- Function: the first reduction in a micro servo, 29:8 from the motor.
- Driving pinion: 8 teeth, module 0.3, 20°, profile shift +0.5, tip 3.25 mm, root 1.95 mm; centres 5.55 mm.
- It is carried by a steel pinion pressed in from above. That pinion's spigot is 2.45 mm across with tooth stubs, and its shoulder must sit 0.8 mm above the wheel's underside.
- Taking that underside as z 0: a fixed deck lies at −0.15 mm and another wheel starts at +1.0 mm. A fixed bush 2.6 mm across stands up to z 0.45, 6.0 mm from the wheel's axis.
- Load: 1.4 mN m at the motor, so 1.2 N at the teeth; up to about 8,500 rpm, greased.
- 200,000 a year.

With only 1.2 N on the teeth, strength is no issue, and brass C360 turns and hobs quickly. The wheel is 0.8 mm thick, as the shoulder height asks.

The bush sets the diameter: its edge is 6.0 − 1.3 = 4.7 mm from the axis. The 29 teeth have a 9.06 mm tip circle, radius 4.53, which clears it by 0.17 mm.

A profile shift of −0.5 balances the pinion's +0.5 and keeps the standard 5.55 mm centres. The teeth are thinned by 0.025 mm for backlash, and the pinion's tips clear the wheel's roots by 0.1 mm.

The bore is 2.40 mm, so the stubs on the 2.45 mm spigot bite in and carry the torque without a key. A small countersink on the upper side guides the spigot in.

CAD program (CadQuery, mm):

```python
"""First wheel."""

import math
import cadquery as cq

MODULE, PRESSURE = 0.3, 20
BACKLASH = 0.025
SMALL_WHEEL = dict(count=29, shift=-0.5, tip_d=9.06, backlash=BACKLASH)
FACE = 0.8
BREAK = 0.1
SEAT_D = 2.4


def polar(radius, angle):
    return radius * math.cos(angle), radius * math.sin(angle)


def teeth(count, shift, tip_d, backlash):
    """The outline of an involute spur gear, one tooth on +X, the bottom clearance rounded."""
    pressure, pitch = math.radians(PRESSURE), 2 * math.pi / count
    root_d = MODULE * (count - 2.5 + 2 * shift)
    base, root, tip = MODULE * count / 2 * math.cos(pressure), root_d / 2, tip_d / 2
    thickness = MODULE * (math.pi / 2 + 2 * shift * math.tan(pressure)) - backlash

    def half(radius):
        roll = math.acos(min(base / radius, 1))
        return thickness / (MODULE * count) + math.tan(pressure) - pressure - math.tan(roll) + roll

    start, foot = max(base, root), root + MODULE / 4
    radii = [start + (tip - start) * share for share in (0, 0.15, 0.4, 0.7, 1)]
    outline = cq.Workplane("XY").moveTo(*polar(foot, -half(start)))
    for mid in (k * pitch for k in range(count)):
        outline = (
            outline.lineTo(*polar(start, mid - half(start)))
            .spline([polar(r, mid - half(r)) for r in radii[1:]], includeCurrent=True)
            .threePointArc(polar(tip, mid), polar(tip, mid + half(tip)))
            .spline([polar(r, mid + half(r)) for r in radii[-2::-1]], includeCurrent=True)
            .lineTo(*polar(foot, mid + half(start)))
            .threePointArc(polar(root, mid + pitch / 2), polar(foot, mid + pitch - half(start)))
        )
    return outline.close()


wheel = teeth(**SMALL_WHEEL).extrude(FACE)

result = (
    wheel.faces(">Z")
    .workplane(origin=(0, 0, FACE))
    .cskHole(SEAT_D, SEAT_D + 2 * BREAK, 90)
)
```
